Four arms join a quadcopter's body to its motors, and 4,000 are needed a year. A two-part clamp, 41 mm long, holds the inner end; another, 34 mm long, holds the outer end under the motor. Their middles are 219.5 mm apart along the arm. Both clamps are moulded to suit the arm's section, but their screws stand 22 mm apart across it and the inner clamp is only 40 mm high. The arm rises 5° from the body, and the inner clamp's stop face is upright, 18.5 mm inboard of that clamp's middle. A lamp begins 13 mm beyond the motor's axis. Three 1.8 mm motor leads enter from above near that axis and, with the lamp's pair, run inside to the body. Thrust is 25 N upward at the motor. A leg below can put 16 N sideways on its foot, 209 mm under the arm. The propeller blows down over it.

Thrust bends the arm upward and a snagged foot twists it, so I want a closed section, deeper than it is wide. A teardrop 30 mm deep and 15 mm wide with a 1 mm wall gives about 6,100 mm⁴. At the inner clamp's mouth, 25 N over 199 mm makes 13 MPa. The foot's 16 N over the same length bends the arm sideways for another 13 MPa, and the two together peak at about 20 MPa on the shoulder of the blunt edge. The 3.3 N m of twist adds a shear of 5.5 MPa, and the shape cannot turn in its clamps as a round tube could. The blunt edge faces the downwash and the narrow edge trails.

The material is phenolic laminate profile, sawn to 250 mm along its widest line. The inner end is cut at 5° so that it meets the upright stop squarely, which leaves the narrow edge 2 mm longer. A 10 mm hole by the motor's axis, turned 35° off the top, takes a grommet for the leads. A 4.5 mm hole at the inner clamp's middle takes a stud on that clamp, which keeps the tube from creeping out.

The model, in CadQuery:

```python
"""Arm tube."""

from math import sqrt
import cadquery as cq

DIHEDRAL = 5
REACH = 219.5  # middle of the inner clamp to the motor's axis
ARM_NOSE, ARM_DEPTH, ARM_TAIL = 7.5, 30, 2.5
TUBE_WALL = 1
TUBE_START, TUBE_END = -18.5, 12  # from the inner clamp's middle; past the motor's axis
TUBE_L = REACH + TUBE_END - TUBE_START
LEAD_HOLE_X, LEAD_HOLE_TURN = 0.5, 35  # the motor's leads enter the tube here, through a grommet
LEAD_GROMMET = (10, 7)
STUD_HOLE_D = 4.5


def teardrop(grow=0, nose=ARM_NOSE, depth=ARM_DEPTH, tail=ARM_TAIL):
    """A round nose about the origin, two flank arcs and a round tail toward -y."""
    drop = depth - nose - tail
    flank = (nose**2 + drop**2 - tail**2) / (2 * (nose - tail))
    nose, tail, lean = nose + grow, tail + grow, drop / (flank - tail)
    x, y = tail * sqrt(1 - lean**2), -drop - tail * lean
    return (
        cq.Workplane("YZ", origin=(TUBE_END, 0, 0))
        .moveTo(nose, 0)
        .threePointArc((0, nose), (-nose, 0))
        .tangentArcPoint((-x, y), relative=False)
        .threePointArc((0, -drop - tail), (x, y))
        .tangentArcPoint((nose, 0), relative=False)
        .close()
    )


inner_end = (
    cq.Workplane("XY")
    .box(2 * ARM_DEPTH, 2 * ARM_DEPTH, 3 * ARM_DEPTH)
    .translate((-ARM_DEPTH, 0, 0))
    .rotate((0, 0, 0), (0, 1, 0), DIHEDRAL)
    .translate((TUBE_END - TUBE_L, 0, 0))
)
lead_hole = (
    cq.Workplane("XY")
    .circle(LEAD_GROMMET[0] / 2)
    .extrude(ARM_DEPTH)
    .rotate((0, 0, 0), (1, 0, 0), -LEAD_HOLE_TURN)
    .translate((LEAD_HOLE_X, 0, 0))
)
stud_hole = (
    cq.Workplane("XY")
    .circle(STUD_HOLE_D / 2)
    .extrude(ARM_DEPTH)
    .rotate((0, 0, 0), (0, 1, 0), DIHEDRAL)
    .translate((-REACH, 0, 0))
)

tube = (
    teardrop()
    .extrude(-TUBE_L - ARM_DEPTH)
    .cut(teardrop(-TUBE_WALL).extrude(-TUBE_L - ARM_DEPTH))
    .cut(inner_end)  # upright in the inner clamp
    .cut(lead_hole)
    .cut(stud_hole)
)

result = tube
```
